Wanted: the rotor for the short second stage of an oil-sealed vane pump. The first stage's shaft turns it. Sizes in mm, z along the shaft from the stage's front wall.

- Stage: bore 80, axis 8 off the shaft's, z 0 to 24. Oil seals running gaps of 0.04.
- Bearings: bores of 20 in iron plates, z -24 to 0 and z 24 to 38. Nothing may stand out beyond z 38.
- The driving shaft, 19.96 across, shares the front bearing and ends at z -10. Its end has a slot 6 wide, at right angles to the vanes, with its floor at z -16.
- Two vanes, 7.9 thick and 23.88 long, with one spring between them across the axis.
- Torque: at worst the motor's peak, 8 N m. Speed 1,400 rpm.
- Oil at 70 °C reaches the front bearing at z -12.
- Yearly need: 30.

Two rotors in line on three bearings would bind if they were bolted rigidly together. So this one is driven by a loose tang, 5.96 mm thick in the slot of 6. It ends 0.5 mm short of the slot's floor, and the two shafts keep 0.5 apart, so neither pushes the other against an end wall.

The tang is the full 19.96 mm wide. At 8 N m it is twisted with 8,000 / (0.27 x 20 x 6²) = 41 MPa, which C45 takes without hardening.

The body is 63.92 mm across and 23.92 long, which leaves 0.04 to the bore and to each wall. One slot of 8.04 mm runs through the axis, because the spring has to reach both vanes. It is cut by wire, as the journals stand across its ends.

The journals are 19.96 mm and bear on 8 mm of their length in front and 11.5 behind. The rear one ends 1 mm inside its plate.

The piece is turned from bar, the tang milled, and the running faces ground last.

Each journal meets the body in an undercut, which runs 1.5 mm along the journal and 0.5 up the body's end face, and is 0.2 deep in both. In a sharp corner a wheel leaves a radius of about 0.2 mm; the plates' bores have square edges, and with gaps of 0.02 round the journal and 0.04 at the wall they clear a radius of 0.1 at most, so the rotor would jam. A groove in the journal alone isn't enough: when the end face is ground, the wheel's round corner would still leave metal on it, up to 0.11 high at the bore's edge, where the gap is 0.04.

The model, in build123d:

```python
"""Second rotor."""

from build123d import *

SIDES = (-1, 1)
STAND = (Align.CENTER, Align.CENTER, Align.MIN)
PUMP_JOURNAL = 20
CELL_D = 80
ECCENTRIC = 8
MIDDLE_T = 24
SECOND_L = 24
END_T = 14
ROTOR_D, RUN = CELL_D - 2 * ECCENTRIC, 0.04  # RUN: oil-sealed running clearance
TANG = 6
TANG_END = 14
VANE_T = 8
GRIND_RELIEF = (1.5, 0.5, 0.2)  # undercut between journal and body: along the journal, up the face, depth in both


def pair_of(pitch):
    return [Pos(side * pitch / 2, 0) for side in SIDES]


def rod(d, low, high, mode=Mode.ADD):
    with Locations((0, 0, low)):
        Cylinder(d / 2, high - low, align=STAND, mode=mode)


nose = TANG_END - TANG + 0.5 - MIDDLE_T
with BuildPart() as rotor:
    rod(PUMP_JOURNAL - RUN, nose, SECOND_L + END_T - 1)
    rod(ROTOR_D - 2 * RUN, RUN, SECOND_L - RUN)
    along, up, deep = GRIND_RELIEF
    for low, high in ((RUN - along, RUN + deep), (SECOND_L - RUN - deep, SECOND_L - RUN + along)):
        with BuildPart(mode=Mode.SUBTRACT):  # room for the wheel's round corner
            rod(PUMP_JOURNAL - RUN + 2 * up, low, high)
            rod(PUMP_JOURNAL - RUN - 2 * deep, low, high, Mode.SUBTRACT)
    Box(CELL_D, VANE_T + RUN, SECOND_L, align=STAND, mode=Mode.SUBTRACT)
    with Locations((0, 0, nose)), Locations(*pair_of(PUMP_JOURNAL + TANG - RUN)):
        Box(PUMP_JOURNAL, PUMP_JOURNAL, TANG, align=STAND, mode=Mode.SUBTRACT)

result = rotor.part
```
